- Joins a toy quadcopter's propeller to its steel shaft, and carries the rotor's weight on the upper bearing when the rotor stands still.
- Datum: top face of the upper bearing, a bronze bush 4 mm outside.
- Shaft: the tip is 1.8 mm across, knurled, and ends 5.8 mm above the datum. The collar's height on it sets the rotor's end play, so it must not depend on the fitter.
- Propeller: its hub starts at 3.3 mm. Its bore is 4.3 mm round with two flats 3.75 mm apart, narrowing upward by 0.6° a side to a floor at 15.3 mm. A 1.7 mm screw comes through that floor on the axis and reaches 4.1 mm down.
- The propeller must seat on that floor and nowhere else.
- 5.2 mN·m peak, 7,500 rpm, 0.5 N lift.
- 800,000 a year.

One end rubs on bronze and the other takes a screw, so acetal suits: it slides well and holds a formed thread. It is injection moulded, with the shaft's bore in one mould half and the screw's pilot in the other.

The bore is blind and 5.8 mm deep. The collar is pressed on until the shaft's tip meets the floor, so the moulding sets the end play. At 1.75 mm the bore grips the knurled 1.8 mm tip.

The foot is 4.7 mm across and covers the bush. Its shoulder ends at 3.15 mm, 0.15 mm short of the propeller's hub, so the screw clamps the propeller on the collar's upper end alone.

Above the shoulder rises a 4.2 mm sleeve with flats 3.65 mm apart, drafted 0.6° like the bore, with 0.05 mm of play a side. The flats carry the torque, and the screw only holds the propeller down. Its 1.35 mm pilot is 4.9 mm deep, which leaves 4.6 mm of solid plastic above the shaft's bore.

The part in OpenSCAD (millimetres):

```openscad
// Shaft collar. Pressed on until the shaft's tip meets the floor of its bore, which leaves the rotor its end play.
//
// z points up and is measured from the seam between the toy's body shells: the upper bearing's top face is at z = 23.7.

$fn = 96;
eps = 0.01;

DRAFT = 1.0;
DOWN = -1;
PILOT_D = 1.35;
PILOT_L = 4.9;
GRIP = 0.05;
TIP_D = 1.8;  // the rotor shaft's tip, whose knurl must pass through the bushes
END_PLAY = 0.15;
RING_TOP = 23.5;
BUSH_PROUD = 0.2;
SHAFT_TOP = 29.5;
COLLAR_Z = RING_TOP + BUSH_PROUD;
COLLAR_D = 4.8;
SLEEVE_D = 4.2;
SLEEVE_FLATS = 3.65;
SLEEVE_TOP = 39;
SLEEVE_DRAFT = 0.6;
SLEEVE_CHAMFER = 0.25;
PROP_Z = 43.8;
PROP_HUB_L = 16.8;
COLLAR_TOP = PROP_Z - PROP_HUB_L - END_PLAY;  // the screw seats the propeller on the sleeve's end, clear of this shoulder

function lean(height, draft = DRAFT) = abs(height) * tan(draft);

// A round post or hole, d across at z0, that grows by its draft toward z1.
module post(d, z0, z1, draft = DRAFT) {
    translate([0, 0, z0])
        mirror([0, 0, z1 < z0 ? 1 : 0])
            cylinder(h = abs(z1 - z0), r1 = d / 2, r2 = d / 2 + lean(z1 - z0, draft));
}

// A screw's pilot hole that starts at z, with a lead-in.
module pilot(z, way) {
    post(PILOT_D, z + way * PILOT_L, z, 0);
    post(PILOT_D, z + way * 0.3, z - way * eps, 35);
}

// A bore whose floor stops the shaft that is pressed in, with a lead-in.
module blind_bore(d, mouth, floor_z) {
    way = sign(floor_z - mouth);
    post(d, floor_z, mouth, 0);
    post(d, mouth + way * 0.4, mouth - way * eps, 30);
}

// The sleeve's side, w from the axis at z0, drafted and chamfered toward z1.
function sleeve_side(w, z0, z1) = [
    [w, z0 - eps],
    [w, z0],
    [w - lean(z1 - SLEEVE_CHAMFER - z0, SLEEVE_DRAFT), z1 - SLEEVE_CHAMFER],
    [w - lean(z1 - z0, SLEEVE_DRAFT) - SLEEVE_CHAMFER, z1]
];

// The round with two flats by which the collar drives the propeller.
module sleeve(z0, z1) {
    intersection() {
        rotate_extrude()
            polygon(concat([[0, z0 - eps]], sleeve_side(SLEEVE_D / 2, z0, z1), [[0, z1]]));
        rotate([90, 0, 90])
            linear_extrude(height = 2 * SLEEVE_D, center = true)
                hull()
                    for (side = [0, 1])
                        mirror([side, 0])
                            polygon(concat([[0, z0 - eps]], sleeve_side(SLEEVE_FLATS / 2, z0, z1), [[0, z1]]));
    }
}

difference() {
    union() {
        post(COLLAR_D - 0.1, COLLAR_Z, COLLAR_TOP);
        sleeve(COLLAR_TOP, SLEEVE_TOP);
    }
    blind_bore(TIP_D - GRIP, COLLAR_Z, SHAFT_TOP);
    pilot(SLEEVE_TOP, DOWN);
}
```
